Toothed belts move the axes of a wall printer, and each belt end is held in a notched seat. This part closes the seat and keeps the teeth in their notches.

- The belt is 15 mm wide, polyurethane, with teeth at 5 mm pitch, and seven of them lie in the notches. Its back stands 0.2 mm above the seat's face and is to be pressed flush.
- The pull on a belt end reaches 320 N.
- Around the middle of the seat there are four M3 threads, 25 mm apart along the belt and 23 mm across it.
- Seat faces are 32 mm wide. On one of them two of these parts lie end to end, with their middles 35 mm apart.
- Moving parts pass 9 mm above the face, so screw heads must stay below that.
- Six per machine, 1,200 a year.

The notches take the pull, and the part only has to stop the teeth from climbing out. At worst the lifting force equals the pull. Spread over the belt's 15 mm, midway between screw rows 23 mm apart, 320 N gives 320 x (2 x 23 - 15) / 8 = 1,240 N mm, or 24 MPa in a plate 34 mm long and 3 mm thick. A flat steel plate does that without bending enough to free a tooth.

At 34 x 30 mm it covers all seven teeth, and leaves 1 mm between two plates that lie end to end. With M3 cap heads it stands 6 mm above the face, inside the 9 mm.

The plate is flat on both sides. The seat's depth sets the 0.2 mm squeeze, so the plate needs no step and can be fitted either way up.

It is laser-cut from S235, its four 3.4 mm holes are drilled in a jig, and tumbling takes off the edges before zinc plating.

The model, in CadQuery:

```python
"""Belt grip."""

import cadquery as cq

CLEARANCE = {3: 3.4, 4: 4.5, 5: 5.5}
GRIP_L, GRIP_W, GRIP_T = 34, 30, 3
GRIP_HOLES = [(along, across) for along in (-12.5, 12.5) for across in (-11.5, 11.5)]

result = (
    cq.Workplane("XY")
    .box(GRIP_L, GRIP_W, GRIP_T, centered=(True, True, False))
    .edges("|Z")
    .fillet(2)
    .faces(">Z")
    .workplane(origin=(0, 0, GRIP_T))
    .pushPoints(GRIP_HOLES)
    .hole(CLEARANCE[3])
)
```
